300 a year: the upper right side cover of an outdoor sweeping robot, from the nose back to an upright seam.

Datum: floor, centreline, and a plane 40 mm ahead of the front axle (x, positive aft).

- Above lies the roof. Its edge runs through these points, as x, distance to the right, height: (−123, 363, 494), (8, 321, 902), (163, 303, 1011), (400, 315, 1013), (838, 362, 920).
- Behind is the next side cover. Its front edge, as x and height, runs through (753, 452), (804, 639), (826, 772) and (840, 921).
- Below are the lower covers, whose top edge is 460 mm up. It is 400 mm from centre from x = 347 back. Ahead of that it curves in with the nose, through these points, as x and distance to the right: (160, 395), (20, 380), (−43, 364), (−96, 334).
- Inside stand two frame hoops at x = 210 and x = 720, with outer faces 384 mm from centre.

It comes off sideways for service. The machine's sides must stay within 675 mm of centre. Someone may lean on it with 150 N.

The neighbours fix the outline, about 960 mm long and up to 560 mm high. What remains is how the skin runs between them and how it is made.

It bulges to 440 mm from centre at a waist 494 mm up. That leaves more than 50 mm to the hoops there. Above the waist the side leans in and curves over to the roof's edge. Below it a chamfer runs 40 mm inward over 32 mm and meets the lower covers in a groove.

From the roof's edge to the waist the shape is only about 140 mm deep. A tool that pulls sideways can therefore form it easily from 3 mm ABS, and a router cuts the outline. An injection mould of this size would not pay at 300 a year.

A shoulder band stands 2.4 mm proud below the roof's edge, with soft flanks that the sheet can follow. The rear edge leaves a 1.5 mm seam. Leaning on the open middle of the panel is to be tested.

The model, in CadQuery:

```python
"""Front side right."""

import math
import cadquery as cq

WALL = 3  # vacuum-formed ABS
SEAM = 1.5  # gap between two covers
HALF_WIDTH, TUMBLE = 440, 9000  # at the waist; the sides lean in and would meet this far above it
WAIST_Z, GROOVE_Z, GROOVE_DEPTH = 494, 461, 40
HUB_Z = 400
HOOD = [
    (340, -241, 400, 4.1, 2.9, 45.5, 48.7, 51.4),
    (344, -222, 531, 4.5, 2.9, 45.0, 48.2, 51.2),
    (352, -187, 663, 4.9, 2.9, 43.7, 47.4, 50.9),
    (366, -136, 807, 5.3, 2.9, 42.5, 45.7, 50.4),
    (390, -49, 962, 5.7, 3.0, 40.4, 43.9, 49.3),
    (430, 127, 1080, 6.1, 3.2, 37.4, 43.1, 47.2),
    (520, 391, 1065, 6.5, 3.6, 38.9, 43.2, 47.8),
    (680, 648, 1011, 6.8, 4.1, 42.1, 45.3, 49.3),
    (900, 900, 964, 7.3, 4.8, 44.3, 47.5, 51.8),
    (1130, 1130, 933, 7.7, 5.6, 45.8, 49.7, 54.9),
    (1360, 1360, 941, 8.2, 6.5, 46.4, 52.0, 58.9),
]
BAND_RISE, BAND_RAMP = 2.4, 0.9  # the shoulder band stands this proud, with flanks this many degrees wide
BLEND = 3.5  # a crease is rounded over this length to each side
DOOR_SEAM = [(752, 452), (765, 494), (803, 639), (825, 772), (839, 921), (842, 975)]  # x, z of the upright seam


def solve(f, low, high):
    """Where f changes its sign between low and high."""
    rising = f(high) > f(low)
    for _ in range(32):
        middle = (low + high) / 2
        low, high = (low, middle) if (f(middle) > 0) == rising else (middle, high)
    return (low + high) / 2


def steps(first, last, count):
    return [first + (last - first) * k / (count - 1) for k in range(count)]


def hood_row(s):
    """The row at s, from 0 at the nose to 10 at the tail, on a cubic B-spline of the rows."""
    rows = [[2 * a - b for a, b in zip(HOOD[0], HOOD[1])], *HOOD, [2 * a - b for a, b in zip(HOOD[-1], HOOD[-2])]]
    k = min(max(int(s), 0), len(HOOD) - 2)
    t = s - k
    weights = ((1 - t) ** 3, 3 * t ** 3 - 6 * t * t + 4, -3 * t ** 3 + 3 * t * t + 3 * t + 1, t ** 3)
    return [sum(w * v for w, v in zip(weights, column)) / 6 for column in zip(*rows[k:k + 4])]


def hood_surface(s, angle):
    hub, crest_x, crest_z, full_up, full_across = hood_row(s)[:5]
    up, across, r = math.cos(math.radians(angle)), math.sin(math.radians(angle)), 1
    for _ in range(8):
        a, b = (r * up) ** full_up, abs(r * across) ** full_across
        r -= r * (a + b - 1) / (full_up * a + full_across * b)
    x, z = hub + (crest_x - hub) * r * up, HUB_Z + (crest_z - HUB_Z) * r * up
    return cq.Vector(x, -HALF_WIDTH * r * across * (1 - (z - WAIST_Z) / TUMBLE), z)


def hood_normal(s, angle):
    along = hood_surface(s + 0.001, angle) - hood_surface(s - 0.001, angle)
    return along.cross(hood_surface(s, angle - 0.01) - hood_surface(s, angle + 0.01)).normalized()


def hood_point(s, angle, depth=0):
    """The point of the section at s that lies depth under the skin; positive angles are on the left."""
    point = hood_surface(s, angle)
    if not depth:
        return point
    hub, crest_x, crest_z = hood_row(s)[:3]
    square = cq.Vector(crest_z - HUB_Z, 0, hub - crest_x).normalized()
    normal = hood_normal(s, angle)
    normal = normal - square * normal.dot(square)
    return point - normal * (depth / normal.dot(normal))


def curve(points):
    return cq.Edge.makeSpline(points, parameters=[float(k) for k in range(len(points))])


def waist():
    """The left half of the waist in plan, from the nose back: each point with its outward normal."""
    half = []
    for angle in range(0, 77, 4):
        s = solve(lambda s: hood_surface(s, angle).z - WAIST_Z, 0, 6)
        point, normal = hood_surface(s, angle), hood_normal(s, angle)
        half.append((cq.Vector(point.x, point.y, 0), cq.Vector(normal.x, normal.y, 0).normalized()))
    last_x = half[-1][0].x
    return half + [(cq.Vector(x, -HALF_WIDTH, 0), cq.Vector(0, -1, 0)) for x in (last_x + 70, last_x + 150)]


def inset(profile, depth):
    """A profile of (out, z), from the top down, moved in by depth with mitred corners; its ends keep their levels."""
    normals = [cq.Vector(a[1] - b[1], b[0] - a[0], 0).normalized() for a, b in zip(profile, profile[1:])]
    shifts = [
        cq.Vector(1 / normals[0].x, 0, 0),
        *((a + b) * (1 / (1 + a.dot(b))) for a, b in zip(normals, normals[1:])),
        cq.Vector(1 / normals[-1].x, 0, 0),
    ]
    return [(out - depth * shift.x, z - depth * shift.y) for (out, z), shift in zip(profile, shifts)]


def blended(profile, depth):
    """The same with its creases rounded: each becomes the start, the middle and the end of its blend."""
    outer, inner = ([cq.Vector(out, z, 0) for out, z in points] for points in (profile, inset(profile, depth)))
    points = [inner[0]]
    for k in range(1, len(outer) - 1):
        ways = [(outer[k + step] - outer[k]).normalized() for step in (-1, 1)]
        start, end = [inner[k] + way * (BLEND + way.dot(outer[k] - inner[k])) for way in ways]
        points += [start, (start + inner[k] * 2 + end) * 0.25, end]
    return [(p.x, p.y) for p in (*points, inner[-1])]


def banded(rings):
    """The solid through the rings of a blended profile: straight bands, with a round one between each two."""
    bands = [rings[k:k + 2] for k in range(0, len(rings), 3)] + [rings[k:k + 3] for k in range(1, len(rings) - 1, 3)]
    faces = [cq.Face.makeFromWires(rings[0]), cq.Face.makeFromWires(rings[-1])]
    for band in bands:
        faces += cq.Workplane(obj=cq.Solid.makeLoft(band)).faces("not |Z").vals()
    return cq.Solid.makeSolid(cq.Shell.makeShell(faces))


def groove_body(depth):
    """What lies inside the chamfer under the hood, for the left side."""
    slope = GROOVE_DEPTH / (WAIST_Z - GROOVE_Z - 1)
    half = waist()
    rings = []
    for out, z in blended([(90, WAIST_Z + 650), (-0.8 * slope, WAIST_Z - 0.8), (-80 * slope, WAIST_Z - 80)], depth):
        plan = [p + n * out + cq.Vector(0, 0, z) for p, n in half]
        back = cq.Wire.makePolygon([plan[-1], cq.Vector(1500, plan[-1].y, z), cq.Vector(1500, 0, z), plan[0]])
        rings.append(cq.Wire.assembleEdges([curve(plan), *back.Edges()]))
    return banded(rings)


def ramp(before, after, shift):
    """An S from the end of one edge to the start of the next, with its turning point shifted along."""
    start, end = before.positionAt(1), after.positionAt(0)
    reach = (end - start).Length / 3
    return cq.Edge.makeBezier([
        start,
        start + before.tangentAt(1) * (reach + shift),
        end - after.tangentAt(0) * (reach - shift),
        end,
    ])


def side_body(depth):
    """The left flank of the hood with its raised band and the chamfer under it."""
    sections = []
    for s in steps(0.15, 10, 40):
        top, low = (a + BAND_RAMP / 4 for a in hood_row(s)[6:])
        shoulder = curve([hood_point(s, a, depth) for a in steps(24, top - BAND_RAMP, 8)])
        band = curve([hood_point(s, a, depth - BAND_RISE) for a in steps(top, low - BAND_RAMP, 4)])
        flank = curve([hood_point(s, low + (89 - low) * t ** 1.3, depth) for t in steps(0, 1, 12)])
        ramps = [ramp(shoulder, band, depth / 4), ramp(band, flank, -depth / 4)]  # the band narrows inward
        first, last = shoulder.positionAt(0), flank.positionAt(1)
        back = cq.Wire.makePolygon([last, *(cq.Vector(p.x, -100, p.z) for p in (last, first)), first])
        sections.append(cq.Wire.assembleEdges([shoulder, ramps[0], band, ramps[1], flank, *back.Edges()]))
    return cq.Workplane(obj=cq.Solid.makeLoft(sections)).intersect(groove_body(depth))


def roof_edge(s, gap):
    return hood_point(s, hood_row(s)[5] + gap, WALL)


def make_front_side_left():
    """The left side panel ahead of the upright seam."""
    edge = [roof_edge(s, gap=0.08) for s in steps(0.95, 9.9, 40)]
    outline = (
        cq.Workplane("XZ")
        .spline([(p.x, p.z) for p in edge])
        .lineTo(edge[-1].x, GROOVE_Z + 1)
        .lineTo(edge[0].x + 22, GROOVE_Z + 1)
        .lineTo(edge[0].x, WAIST_Z + 2)
        .close()
        .extrude(600)
    )
    seam = [(x - SEAM / 2, z) for x, z in DOOR_SEAM]
    front = (
        cq.Workplane("XZ")
        .spline(seam)
        .lineTo(seam[-1][0], 1200)
        .lineTo(-300, 1200)
        .lineTo(-300, seam[0][1])
        .close()
        .extrude(600)
    )
    return side_body(0).cut(side_body(WALL)).intersect(outline.intersect(front))


result = make_front_side_left().mirror("XZ")
```
